The fan motor of a barrel-shaped heater must be held on the barrel's axis while air flows past it from behind. Its rear end is carried by another part; this one holds the front.

- Motor: 84 mm across, 1.1 kg. Its front face has a boss 22 mm across and 6 mm high, and three M4 threads on a radius of 26 mm, one of them at the top.
- Fan: turns on the shaft, its hub 21.5 mm ahead of that face. Its blades reach back to about 11 mm ahead of the face.
- Barrel: a sheet shell, 99.2 mm inside radius. It has two holes for M4 screws, 128° each side of the top, 12.8 mm behind the motor's face.
- The barrel's upper half is still off when the motor goes in.
- A jerk on the handle loads the motor with 40 N, and it runs at 3,000 rpm.
- The air's path should stay as open as possible. Yearly need: 50,000.

Only the lower shell is there at assembly, so two arms run down and outward to its two holes. The hub is a disc of 66 mm, which stays in the motor's shadow, so only the arms stand in the air. They taper from 24 mm at the hub's edge to 14 mm at the feet.

It is 3 mm galvanised steel, DX51D, from a progressive die with the arms nested and the bends set over for springback. The thickness is meant to keep a motor at 3,000 rpm steady on two arms; vibration is still to be tested.

Each arm ends in a foot folded rearward by 90°, with an inside radius of 3 mm. The foot is flat and 14 mm wide, so its edges touch the curved shell while its middle stands only 0.25 mm off; the screw can pull it tight without denting the barrel.

A 24 mm hole clears the motor's boss. All screw holes are 4.5 mm, which leaves play to centre the fan.

The model, in CadQuery:

```python
"""Motor bracket.

The origin is on the barrel's axis, in the bracket's front face; z points forward and y up.
The motor's face lies at z = -MOUNT_T.
"""

from math import radians, sin
import cadquery as cq

T = 0.8
CLEAR = {3: 3.4, 3.5: 4, 4: 4.5, 4.2: 4.8}
BARREL_R = 100
LENGTH = 383
MOUNT_ANGLE, MOUNT_SCREW_X = 128, -333
MOUNT_T, ARM_W, FOOT_W = 3, 30, 14
FOOT_R = ((BARREL_R - T) ** 2 - (FOOT_W / 2) ** 2) ** 0.5
MOTOR_L = 60
MOTOR_SCREW_R = 26
TIP_T = 2
MOUNT_X = T + TIP_T + MOTOR_L + MOUNT_T - LENGTH

t, reach = MOUNT_T, FOOT_R - 2 * MOUNT_T
leg = MOUNT_X - MOUNT_SCREW_X + 8
half = [(0, ARM_W / 2), (reach - 2 * t, FOOT_W / 2), (reach, FOOT_W / 2)]

# The foot is folded rearward (to -z) from the end of the arm, with inner radius t
mid = t * sin(radians(45))
foot = (
    cq.Workplane("XZ")
    .moveTo(reach, 0)
    .threePointArc((reach + 2 * mid, 2 * mid - 2 * t), (FOOT_R, -2 * t))
    .lineTo(FOOT_R, -leg)
    .lineTo(FOOT_R - t, -leg)
    .lineTo(FOOT_R - t, -2 * t)
    .threePointArc((reach + mid, mid - 2 * t), (reach, -t))
    .close()
    .extrude(FOOT_W / 2, both=True)
)
foot_hole = (
    cq.Workplane("YZ", origin=(BARREL_R, 0, MOUNT_SCREW_X - MOUNT_X))
    .circle(CLEAR[4] / 2)
    .extrude(-2 * t)
)
arm = (
    cq.Workplane("XY")
    .polyline([(x, -y) for x, y in half] + half[::-1])
    .close()
    .extrude(-t)
    .union(foot)
    .cut(foot_hole)
)

bracket = cq.Workplane("XY").circle(MOTOR_SCREW_R + 7).extrude(-t)
for angle in (90 + MOUNT_ANGLE, 90 - MOUNT_ANGLE):
    bracket = bracket.union(arm.rotate((0, 0, 0), (0, 0, 1), angle))

result = (
    bracket
    .faces(">Z")
    .workplane(origin=(0, 0, 0))
    .hole(24)
    .faces(">Z")
    .workplane(origin=(0, 0, 0))
    .polarArray(MOTOR_SCREW_R, 90, 360, 3)
    .hole(CLEAR[4])
)
```
